This part holds the lower ends of two vertical shafts on which a sprung wheel drive slides. We need 600 a year.

Datum: the base plate's top, midway between the shafts; x along travel, y toward the wheel.

- Shafts: 12 mm h6, at x ±68, y 0, tapped M6 in their ends. The plate has 13 mm holes below them.
- Base plate, 6 mm: M6 threads at (±56, -29) and (±90, 19); reamed 5.05 mm holes at (±88, -3).
- Drive at its lowest: shaft bosses at z 22.5; motor underside at z 28.5, for y below 6; a ring of radius 58 about z 58.5, y ±14; screw heads on the ring's back, out to y -19 and down to z 11.8; a hub flange of radius 64 on the same axis from y 26.
- Wheel: inner face at y 29.

Each shaft is pulled up with 90 N. The tyre bends them with 240 N at y 49 and with 110 N along x at floor level, 29 below the datum. Dry indoor use.

The two shafts must stand parallel or the drive binds, so both seats belong in one piece and are bored in one set-up. I mill it from 6061-T6 plate.

A pad stands under each shaft, and a bar 15 mm deep joins them behind the ring and below the motor. The 108 mm gap between the pads lets the ring and hub flange dip through. At 19 mm high the foot stays 3.5 mm under the bosses at their lowest, and the pads end at y 27, 2 mm short of the wheel.

Each seat is 12.02 mm wide and 13 mm deep, over a 6 mm floor. An M6 screw from below pulls the shaft onto that floor, with its head in the plate's 13 mm hole. Four M6 screws hold the foot down from above. Two 5 mm dowels, pressed into 4.98 mm holes 176 mm apart, set its position, so the screws needn't.

CAD program (CadQuery, mm):

```python
"""Slide foot."""

import cadquery as cq

BOTH = (1, -1)
CLEAR = {3: 3.4, 4: 4.5, 5: 5.5, 6: 6.6, 8: 9}  # clearance holes, ISO 273 medium
LEAD_IN = 0.5
SHAFT_X = 68
SHAFT_D = 12
SHAFT_PLAY = 0.02
FOOT_H, FOOT_FLOOR, FOOT_HALF, FOOT_GAP_HALF, FOOT_BACK, FOOT_BAR, FOOT_TOE, FOOT_CORNER = 19, 6, 98, 54, -37, 15, 27, 30
FOOT_SCREWS = [(a * x, y) for a in BOTH for x, y in ((56, -29), (90, 19))]
FOOT_DOWELS = [(a * 88, -3) for a in BOTH]
DOWEL_D = 5
DOWEL_IN = 7
DOWEL_FIT = 0.02


def mirrored(half):
    """A whole outline from the half that lies right of its vertical axis."""
    return [*half, *[(-u, v) for u, v in reversed(half)]]


def foot_blank():
    """A pad under each shaft, and the bar that joins them below the motor."""
    bar = FOOT_BACK + FOOT_BAR
    half = [(FOOT_HALF - FOOT_CORNER, FOOT_BACK), (FOOT_HALF, FOOT_BACK + FOOT_CORNER), (FOOT_HALF, FOOT_TOE), (FOOT_GAP_HALF, FOOT_TOE), (FOOT_GAP_HALF, bar)]
    return (
        cq.Workplane("XY")
        .polyline(mirrored(half))
        .close()
        .extrude(FOOT_H)
        .edges("|Z")
        .filter(lambda e: abs(e.Center().y - bar) > 1)
        .fillet(3)
        .edges("|Z")
        .filter(lambda e: abs(e.Center().y - bar) < 1)
        .fillet(10)
    )


seats = [(a * SHAFT_X, 0) for a in BOTH]
dowel_holes = (
    cq.Workplane("XY")
    .pushPoints(FOOT_DOWELS)
    .circle((DOWEL_D - DOWEL_FIT) / 2)
    .extrude(DOWEL_IN + 2)
)
foot = (
    foot_blank()
    .faces(">Z")
    .workplane(origin=(0, 0, 0))
    .pushPoints(seats)
    .cboreHole(CLEAR[6], SHAFT_D + SHAFT_PLAY, FOOT_H - FOOT_FLOOR)
    .faces(">Z")
    .edges("%CIRCLE")
    .filter(lambda e: e.IsClosed())
    .chamfer(LEAD_IN)
    .faces(">Z")
    .workplane(origin=(0, 0, 0))
    .pushPoints(FOOT_SCREWS)
    .hole(CLEAR[6])
    .cut(dowel_holes)
)

result = foot
```
